Cover the toothed belt that runs up and down beside a robot arm's middle stage. The stage has an end plate at top and bottom, each 12.7 mm thick; their outer faces are 715.4 mm apart.

Datum: the corner where the plates' outer side (p = 0) meets their front (q = 0), both measured inward; the corner is rounded by 3 mm. At mid-thickness each plate has M4 threads in its side at q 13.5 and 41.5, and in its front at p 32.

Belt clamps travel inside, no nearer than p 3 and q 6.9. The belt's back is at q 47.6. Screw heads on another stage pass the front at p 51.5. The cover rides with the arm at 0.6 m/s and sees hands, oil mist and dust. It is in plain view. 600 a year.

Side and front need closing, so an angle with a single bend is enough. I choose 1.52 mm DC01: the cover is lifted on every stroke and weighs about 0.9 kg even so, and it carries no load but a hand.

The side flange reaches q 55.5, 8 mm past the belt's back. The front flange stops at p 49, which leaves 2.5 mm to the passing screw heads. With nothing folded inward, the clamps keep their 3 mm at the side. The inside bend radius of 2 mm is smaller than the plates' 3 mm corners, so the sheet lies flat on both faces.

It is as long as the stage with its plates, 715.4 mm, and ends flush. Six 4.5 mm holes take screws from outside, so it comes off without disturbing the belt. Laser-cut, folded and powder-coated.

CAD program (build123d, mm):

```python
"""Arm cover. From the brief's datum, x = 82 - p and y = q - 5.48; z runs along the cover from the middle of its length."""

from build123d import *

THIN = 1.52
PLATE_13 = 12.7
BEND_R = 2
CLEAR = {3: 3.4, 4: 4.5, 5: 5.5, 6: 6.6, 8: 9, 10: 11}
EAST = (1, 0, 0)
BACK = (0, 1, 0)
STAGE_L = 690
COVER_A, COVER_B, COVER_FLANGE = 82, (-7, 50), 33
COVER_SCREWS, COVER_FLANGE_SCREW = (8, 36), 50


def toward(point, way):
    return Location(Plane(point, z_dir=way))


def rounds(points, way, d, length, mode=Mode.ADD):
    with Locations(*(toward(p, way) for p in points)):
        Cylinder(d / 2, length, align=(Align.CENTER, Align.CENTER, Align.MIN), mode=mode)


def drilled(points, way, d, depth):
    rounds(points, way, d, depth, Mode.SUBTRACT)


def outline(plane, corners):
    """A closed shape through (u, v) corners; a third number rounds that corner."""
    with BuildSketch(plane) as shape:
        with BuildLine():
            Polyline(*(c[:2] for c in corners), close=True)
        make_face()
        for c in corners:
            if len(c) > 2:
                fillet(shape.vertices().sort_by_distance((c[0], c[1], 0))[0], c[2])
    return shape.sketch


def folded(plane, path, t, r=BEND_R):
    """The section of a bent sheet that lies to the left of path."""
    path = [Vector(p) for p in path]
    ways = [(b - a).normalized() for a, b in zip(path, path[1:])]
    lefts = [Vector(-w.Y, w.X) for w in ways]
    near, far = [], []
    for k, p in enumerate(path):
        m, n = lefts[max(k - 1, 0)], lefts[min(k, len(lefts) - 1)]
        q = p + (m + n) * (t / (1 + m.dot(n)))
        radii = [(), ()] if k in (0, len(path) - 1) else [(r + t,), (r,)][:: 1 if m.cross(n).Z > 0 else -1]
        near.append((p.X, p.Y, *radii[0]))
        far.append((q.X, q.Y, *radii[1]))
    return outline(plane, near + far[::-1])


half, z = STAGE_L / 2 + PLATE_13, STAGE_L / 2 + PLATE_13 / 2
with BuildPart() as cover:
    extrude(folded(Plane.XY, [(COVER_FLANGE, COVER_B[0]), (COVER_A + THIN, COVER_B[0]), (COVER_A + THIN, COVER_B[1])], THIN), amount=half, both=True)
    drilled([(COVER_A, b, s * z) for b in COVER_SCREWS for s in (-1, 1)], EAST, CLEAR[4], THIN)
    drilled([(COVER_FLANGE_SCREW, COVER_B[0], s * z) for s in (-1, 1)], BACK, CLEAR[4], THIN)

result = cover.part
```
